Seal the joint between an encoder receptacle and the painted cast cover it is screwed to. The receptacle's flange is 38.1 mm square, with four M3 screws on a 29.4 mm square and a round barrel of 28.6 mm that passes through. Under it, the cover has a machined flat: a disc 36 mm across with an ear at each screw, and a 29.5 mm hole in the middle. All are centred on the receptacle's axis.

The joint faces upward on a motor, so water and oil mist can lie on it; IP54 is required. The cover gets warm, up to about 90 °C. Allow for a gap of 0.8 mm between the two faces once the screws are tight. 12,000 motors a year take one each.

Both faces are flat, so a flat gasket will do, and a steel-rule die cuts it from sheet in one stroke. Nitrile rubber stands the oil and this temperature.

The sheet is 1 mm thick. In a 0.8 mm gap that is a 20% squeeze.

The outline is 39.1 mm square with 4.8 mm corners, 0.5 mm beyond the flange on every side, so a small shift in assembly leaves no bare edge. The opening matches the cover's 29.5 mm hole. The narrowest sealing land is then on the 36 mm disc, (36 − 29.5)/2 = 3.25 mm wide. Screw holes of 3.2 mm fit the M3 screws closely, so the screws keep the gasket centred. About 4.4 mm of rubber remains between each screw hole and the opening.

The model, in build123d:

```python
"""Feedback gasket."""

import math
from build123d import *

PAD_HOLE = 29.5
GASKET_T = 1
POWER = dict(flange=46, t=3, holes=37, shell=42, front=21, barrel=33, back=6)  # M42 x 1.5 coupling
FEEDBACK = dict(flange=38.1, t=2.5, holes=29.4, shell=31.75, front=18.5, barrel=28.6, back=6)  # MS3102A 20-29P


def corners_of(x, y):
    return [(x, y), (-x, y), (-x, -y), (x, -y)]


def rounding(before, corner, after):
    """Start, middle and end of the arc that rounds a corner (x, y, radius)."""
    here = Vector(*corner[:2])
    back, on = (Vector(*before[:2]) - here).normalized(), (Vector(*after[:2]) - here).normalized()
    half, radius = math.acos(back.dot(on)) / 2, corner[2]
    leg = radius / math.tan(half)
    return here + back * leg, here + (back + on).normalized() * (radius / math.sin(half) - radius), here + on * leg


def outline(corners, plane=Plane.XY):
    """A face through corners (x, y) or (x, y, radius)."""
    if sum(a[0] * b[1] - a[1] * b[0] for a, b in zip(corners, corners[1:] + corners[:1])) < 0:
        corners = corners[::-1]
    bends = [rounding(a, b, c) if len(b) == 3 else [Vector(*b)] for a, b, c in zip(corners[-1:] + corners[:-1], corners, corners[1:] + corners[:1])]
    edges = []
    for bend, following in zip(bends, bends[1:] + bends[:1]):
        if len(bend) == 3:
            edges.append(Edge.make_three_point_arc(*bend))
        edges.append(Edge.make_line(bend[-1], following[0]))
    return plane * Face(Wire(edges))


POWER_HOLES = corners_of(POWER["holes"] / 2, POWER["holes"] / 2)
FEEDBACK_HOLES = corners_of(FEEDBACK["holes"] / 2, FEEDBACK["holes"] / 2)


def gasket_outline(width, length, radius):
    return [(x, y, radius) for x, y in corners_of(width / 2, length / 2)]


GASKETS = {  # outline, opening, screw holes and their size
    "power": (gasket_outline(POWER["flange"] + 1, POWER["flange"] + 1, 5), POWER["barrel"] + 2, POWER_HOLES, 3.2),
    "feedback": (gasket_outline(FEEDBACK["flange"] + 1, FEEDBACK["flange"] + 1, 4.8), PAD_HOLE, FEEDBACK_HOLES, 3.2)}
kind = "feedback"

edge, opening, holes, size = GASKETS[kind]
with BuildPart() as sheet:
    extrude(outline(edge), GASKET_T)
    Hole(opening / 2)
    with Locations(*holes):
        Hole(size / 2)

result = sheet.part
```
